Between a solenoid coil and its cable plug, something must keep coolant out to IP65. Datum: the middle of the coil's plug seat.

- Seat: flat, 30 x 30 mm.
- Plug: its rim is 27.5 mm square with 2.2 mm corners and a 1.6 mm wall; the face inside it is level with the rim.
- One central M3 screw pulls the plug down with 0.5 Nm.
- Three blades, 6.3 x 0.8 mm, pass through at (0, 9), (0, -9) and (-9, 0), each with its flat side facing the middle.
- It must centre itself on the plug without glue.
- Oil mist, and heat from the coil.
- 100,000 a year.

Oil mist points to NBR, compression-moulded because the piece is a tray and not a flat sheet.

The floor is 1.8 mm thick. The screw is meant to squeeze it by 0.3 mm, or 17%. At 0.5 Nm an M3 gives about 0.8 kN, spread over the rim and the face inside it, so that squeeze is to be tested. A lip, 1.15 mm thick and 3.2 mm high, stands round the plug's 27.5 mm rim. It centres the gasket and covers the joint from the side. Outside it measures 29.8 mm, just inside the seat.

The holes are loose on purpose, since the seal is made round the rim: 3.3 mm for the screw, and slots of 6.7 x 1.4 mm for the blades, so that nothing drags as the plug goes on. The mould parts at the top of the lip, which keeps flash off the sealing faces.

The model, in FreeCAD:

```python
"""Plug gasket."""

import FreeCAD as App
import Part
from FreeCAD import Vector

BLADE_W = 6.3
BLADE_PITCH = 18
GASKET_W, GASKET_H = 29.8, 5
GASKET_T = 1.8
PLUG_W = 27.5
PLUG_R = 2.2
SCREW_HOLE_D = 3.3
BLADE_SLOT = 1.4
CONTACT_TURNS = (0, 90, 180)  # pole 1, earth, pole 2


def rounded_block(width, radius, z):
    """Square block of height GASKET_H, centred on the Z axis, with rounded upright edges."""
    block = Part.makeBox(width, width, GASKET_H, Vector(-width / 2, -width / 2, z))
    upright = [e for e in block.Edges if e.BoundBox.ZLength > GASKET_H / 2]
    return block.makeFillet(radius, upright)


gasket = rounded_block(GASKET_W, PLUG_R + 1, 0)
recess = rounded_block(PLUG_W, PLUG_R, GASKET_T)
screw_hole = Part.makeCylinder(SCREW_HOLE_D / 2, GASKET_H)

slot_w = BLADE_W + 0.4
slot = Part.makeBox(
    slot_w,
    BLADE_SLOT,
    GASKET_H,
    Vector(-slot_w / 2, BLADE_PITCH / 2 - BLADE_SLOT / 2, -GASKET_H / 2),
)
slots = [slot.rotated(Vector(0, 0, 0), Vector(0, 0, 1), turn) for turn in CONTACT_TURNS]

result = gasket.cut(recess)
for tool in [screw_hole] + slots:
    result = result.cut(tool)

Part.show(result)
```
